Between a servo motor's shaft and its magnets lies a 36 mm long carrier, which also conducts the magnets' flux, made as two equal pieces end to end. The shaft's seat is 8.96 mm across with one flat, 4.06 mm from the axis. Each piece carries eight magnets, 6 mm wide and 17.8 long, whose flat undersides lie 7.75 mm from the axis; to cancel cogging, the two rows must end up 7.5° apart. Each piece passes on 0.48 N m at peak and turns at up to 5,000 r/min. The yearly need is 100,000, and both places should take the same piece.

The shape is a short prism with a keyed hole, the same from end to end, and it has to conduct flux. Pressed and sintered steel gives that with little machining.

The outside is an octagon, 15.5 mm across its flats. Each flat is 15.5 × tan 22.5° = 6.4 mm wide, or 6.0 between the 0.5 mm corner radii, which just seats a 6 mm magnet. The octagon is turned 3.75° from the flat in the bore. When the second piece goes on end for end, its magnets lie 3.75° the other way, and the rows are 7.5° apart. One tool therefore makes both.

The piece is 18 mm long. Its bore is 9 mm with a flat at 4.1, which leaves 0.02 mm round the shaft and 0.04 at the flat for adhesive. At peak torque the bond carries about 0.2 MPa in shear. The flat alone sets the angle only roughly: the 0.04 mm there lets a centred piece turn 1.2° either way, which could put the rows about 2.5° out. Both pieces must therefore be turned the same way round the shaft, up against the flat, and held there until the adhesive sets. Both ends are countersunk to 9.6 mm across, so either can lead onto the shaft.

The part in OpenSCAD (millimetres):

```openscad
// Rotor core.

$fn = 96;

LEAD_IN = 0.3;
STACK_L = 36;
POLES = 8;
ROWS = 2;
SKEW = 7.5;
ROW_L = STACK_L / ROWS;
CORE_FLATS = 15.5;
CORE_BORE = 9;
KEY_FLAT = 4.1;  // from the axis; sets the cores' offset once both are turned the same way against it

eps = 0.01;

// An octagon whose flats seat the magnets, turned by half the offset: the second core goes on end for end.
module core_outline() {
    rotate(180 / POLES + SKEW / 2)
        offset(r = 0.5)
            offset(delta = -0.5)
                circle(r = CORE_FLATS / 2 / cos(180 / POLES), $fn = POLES);
}

module core_bore() {
    difference() {
        circle(r = CORE_BORE / 2);
        translate([KEY_FLAT, -CORE_BORE / 2])
            square(CORE_BORE);
    }
}

// A 90 degree countersink that opens the face at z = 0.
module lead_in() {
    r = CORE_BORE / 2 + LEAD_IN + eps;
    translate([0, 0, -eps])
        cylinder(h = r, r1 = r, r2 = 0);
}

difference() {
    linear_extrude(ROW_L)
        core_outline();
    translate([0, 0, -eps])
        linear_extrude(ROW_L + 2 * eps)
            core_bore();
    lead_in();
    translate([0, 0, ROW_L])
        mirror([0, 0, 1])
            lead_in();
}
```
